The lift actuator of a stair climber hangs between two forks, and each needs a pivot pin. A fork is two 6 mm plates with inner faces 29 mm apart, so 41 over the outside, each reamed to 12 mm. The plates are welded in place, so expect their holes to be out of line by up to 0.2 mm. The actuator's eye is 28 mm wide with a 12 mm bore and swings slowly as the platform tilts.

The force is 15 kN at most. The pin goes in from one side, with hand tools, and must come out again for service. It works outdoors and is greased when serviced. It mustn't turn in the plates and wear them. Two per machine makes 400 a year.

Shear is modest: 7.5 kN on each of two sections, 69 MPa. Bending governs. With supports 35 mm apart and the load spread over the eye, the middle sees 79 N m, or 490 MPa on this diameter. Mild steel would bend, so I use 42CrMo4, quenched and tempered to yield at 750 or more.

The diameter is 11.78, which lets the pin through holes that are slightly out of line. The plain length under the head is 40.8, so the washer and nut on the M10 end nip the fork by 0.2 mm before they meet the shoulder. The plates then grip the pin, while the eye still has 0.8 mm of side play and turns freely.

The head is 20 × 7 with a 6 mm hexagon socket. All of it is turned from bar, the socket is broached, and the steel is blackened, so it relies on the grease against rust.

The part in CadQuery (millimetres):

```python
"""Actuator pin."""

import math
import cadquery as cq

FORK_Y = 14.5
BRACKET_T = 6
PIN_D = 12
PIN_PLAY = 0.22  # takes up what welding leaves between a fork's two holes

PIN_SOCKET = (6, 5)
FORK_OUT = FORK_Y + BRACKET_T
PIN_GRIP = 2 * FORK_OUT - 0.2
PIN_THREAD = 16
PIN_HEAD = (20, 7)


def actuator_pin_profile():
    """Head above z = 0, M10 after the shoulder. The nut nips the fork, so only the eye turns; the shoulder keeps the eye free."""
    r, h, top, end = (PIN_D - PIN_PLAY) / 2, PIN_HEAD[0] / 2, PIN_HEAD[1], -PIN_GRIP - PIN_THREAD
    return [(0, end), (4, end), (5, end + 1), (5, -PIN_GRIP), (r - 0.3, -PIN_GRIP), (r, 0.3 - PIN_GRIP), (r, 0), (h, 0), (h, top - 1), (h - 1, top), (0, top)]


profile = actuator_pin_profile()

top = profile[-1][1]
socket = cq.Workplane("XY", origin=(0, 0, top)).polygon(6, PIN_SOCKET[0] / math.cos(math.radians(30))).extrude(-PIN_SOCKET[1])
bore = cq.Workplane("XY", origin=(0, 0, top)).circle(PIN_SOCKET[0] / 2).extrude(-PIN_SOCKET[1] - 2)

result = (
    cq.Workplane("XZ")
    .polyline(profile)
    .close()
    .revolve(360, (0, 0, 0), (0, 1, 0))
    .cut(socket)
    .cut(bore)
)
```
